This is the body of a disposable 10 mL centrifuge tube with a screw cap. Heights are measured from its tip.

- Rotor sleeve: its seat fits a 3 mm tip radius and a cone reaching 15 mm diameter at 21 mm. Above that is a 16.3 mm hole, up to 80 mm.
- Cap: its roof lands on the rim at 102.4 mm. Its right-hand round thread (17 mm major, 2 mm pitch, two starts, crests at 16.1 mm) reaches down to 92 mm. Its sealing lip, 14.07 mm across, bears at 99.7 mm and needs 0.17 mm of squeeze. Its 17.4 mm skirt ends at 89.4 mm.
- Spinning: 3000 g with 10 mL at 1.2 g/mL.
- Scale: half-millilitre steps from 2 to 10 mL, proof against ethanol wipes.
- Autoclave at 121 °C, cap loose.
- Mass up to 4.5 g; 5 million a year.

At 3000 g, the 63 mm of liquid in the barrel puts 2.2 MPa on its foot. A 1 mm wall turns that into about 15 MPa of hoop stress, half the yield of medical polypropylene, and keeps the tube near 4 g. Polypropylene also stands the autoclave.

It is injection moulded from a gate at the tip. The barrel widens from 15.0 to 15.7 mm, so the wall stays even over a tapered core. Two slides form the barrel and neck, and strip the tube off the core by a 16.5 mm bead under the cap.

The neck is 15.8 mm across, which clears the cap's crests by 0.15 mm a side. The bore is 13.9 mm where the lip bears. Its top 1.5 mm flares to 14.4 mm to lead the lip in.

Lines 0.1 mm deep keep their ink when wiped. Each is placed by the volume beneath it, and they start at 1.5 mL, just above the cone. Their 45° flanks release from the slide.

CAD program (FreeCAD, mm):

```python
"""Tube."""

import FreeCAD as App
import Part
from FreeCAD import Vector
from math import asin, atan2, cos, hypot, pi, radians, sin, tan

LENGTH = 103.6
DRAFT = 0.5  # on the sealing seat
SLOPE = tan(radians(DRAFT))
ROOF = 1.2
LIP_H = 3
NOSE_H = 0.3
BARREL_D, CONE_D, CONE_H, TIP_R = 15.7, 15, 21, 3
WALL = 1
SHOULDER_R = 5
BEAD_D, BEAD_Z, BEAD_H = 16.5, 87.4, 2.5
NECK_D, MOUTH_D, RIM_R = 15.8, 13.9, 0.2
FLARE_W, FLARE_H = 0.25, 1.5  # leads the lip in and leaves its root free to bend
SEAT_H = 4  # the lip's polished seat reaches so far below the rim
TUBE_H = LENGTH - ROOF
SEAL_Z = TUBE_H - LIP_H + NOSE_H  # where the lip's nose bears and the seat measures MOUTH_D
CONE_ANGLE = atan2(CONE_D / 2, CONE_H - TIP_R) - asin(TIP_R / hypot(CONE_D / 2, CONE_H - TIP_R))
THREAD_D = 17
THREAD_Z, THREAD_H = 92, 6
THREAD_DEPTH = (THREAD_D - NECK_D) / 2  # round form, standing on the neck's full wall
THREAD_FOOT, THREAD_TOP = THREAD_Z - THREAD_DEPTH, THREAD_Z + THREAD_H + THREAD_DEPTH  # the neck's, with its run-outs
MARKS_ML = [half / 2 for half in range(3, 21)]
TICK_W, TICK_DEPTH = 0.5, 0.1  # the lines are engraved and hold their ink
TICK_MIDDLE, LONG_TICK, SHORT_TICK = 42, 74, 48
AXIS = Vector(0, 0, 1)


def cone_points(inset):
    """The tip, the middle of its round, the foot of the cone and its shoulder, so far inside the skin."""
    radius = TIP_R - inset
    half = (pi / 2 + CONE_ANGLE) / 2
    tip = Vector(0, 0, inset)
    middle = Vector(radius * cos(half), 0, TIP_R - radius * sin(half))
    foot = Vector(radius * cos(CONE_ANGLE), 0, TIP_R - radius * sin(CONE_ANGLE))
    shoulder = Vector(CONE_D / 2 - inset, 0, CONE_H + inset * tan(CONE_ANGLE / 2))
    return tip, middle, foot, shoulder


def rounded(before, corner, after, radius):
    """The start, middle and end of the arc that rounds a corner."""
    back = (before - corner).normalize()
    ahead = (after - corner).normalize()
    inward = (back + ahead).normalize()
    half = back.getAngle(ahead) / 2
    reach = radius / tan(half)
    middle = corner + inward * (radius / sin(half) - radius)
    return corner + back * reach, middle, corner + ahead * reach


def bore():
    """The room inside the tube."""
    tip, middle, foot, shoulder = cone_points(WALL)
    seat = [Vector(MOUTH_D / 2 + (z - SEAL_Z) * SLOPE, 0, z) for z in (TUBE_H - SEAT_H, TUBE_H - FLARE_H)]
    bend = rounded(foot, shoulder, seat[0], SHOULDER_R - WALL)
    section = Part.Wire([
        Part.Arc(tip, middle, foot).toShape(),
        Part.makePolygon([foot, bend[0]]),
        Part.Arc(*bend).toShape(),
        Part.makePolygon([bend[2], *seat, Vector(MOUTH_D / 2 + FLARE_W, 0, TUBE_H), Vector(0, 0, TUBE_H), tip]),
    ])
    return Part.Face(section).revolve(Vector(), AXIS, 360)


def level(room, millilitres):
    """The height to which so much liquid fills the room."""
    z = CONE_H
    for _ in range(6):
        held = room.common(Part.makeCylinder(BARREL_D, z)).Volume
        z += (1000 * millilitres - held) / (pi * MOUTH_D**2 / 4)
    return z


room = bore()
tip, middle, foot, shoulder = cone_points(0)
bead_foot, bead_top = Vector(BARREL_D / 2, 0, BEAD_Z), Vector(NECK_D / 2, 0, BEAD_Z + BEAD_H)
thread_top = Vector(NECK_D / 2, 0, THREAD_TOP)
rim = Vector(NECK_D / 2, 0, TUBE_H)
top = Vector(0, 0, TUBE_H)

# Round tip, cone, barrel, bead and threaded neck
bend = rounded(foot, shoulder, bead_foot, SHOULDER_R)
rim_round = rounded(thread_top, rim, top, RIM_R)
section = Part.Wire([
    Part.Arc(tip, middle, foot).toShape(),
    Part.makePolygon([foot, bend[0]]),
    Part.Arc(*bend).toShape(),
    Part.makePolygon([bend[2], bead_foot]),
    Part.Arc(bead_foot, Vector(BEAD_D / 2, 0, BEAD_Z + BEAD_H / 2), bead_top).toShape(),
    Part.makePolygon([bead_top, Vector(NECK_D / 2, 0, THREAD_FOOT),
                      Vector(THREAD_D / 2, 0, THREAD_Z), Vector(THREAD_D / 2, 0, THREAD_Z + THREAD_H),
                      thread_top, rim_round[0]]),
    Part.Arc(*rim_round).toShape(),
    Part.makePolygon([rim_round[2], top, tip]),
])
tube = Part.Face(section).revolve(Vector(), AXIS, 360).cut(room)

# Graduation: long lines at whole millilitres, short ones at halves
ticks = []
for millilitres in MARKS_ML:
    z = level(room, millilitres)
    skin_r = (CONE_D + (BARREL_D - CONE_D) * (z - CONE_H) / (BEAD_Z - CONE_H)) / 2
    arc = SHORT_TICK if millilitres % 1 else LONG_TICK
    inner, outer = skin_r - TICK_DEPTH, skin_r + TICK_DEPTH
    narrow, wide = TICK_W / 2 - TICK_DEPTH, TICK_W / 2 + TICK_DEPTH
    groove = Part.makePolygon([
        Vector(inner, 0, z - narrow),
        Vector(outer, 0, z - wide),
        Vector(outer, 0, z + wide),
        Vector(inner, 0, z + narrow),
        Vector(inner, 0, z - narrow),
    ])
    tick = Part.Face(groove).revolve(Vector(), AXIS, arc)
    tick.rotate(Vector(), AXIS, TICK_MIDDLE - arc / 2 - 90)
    ticks.append(tick)

result = tube.cut(ticks)
Part.show(result)
```
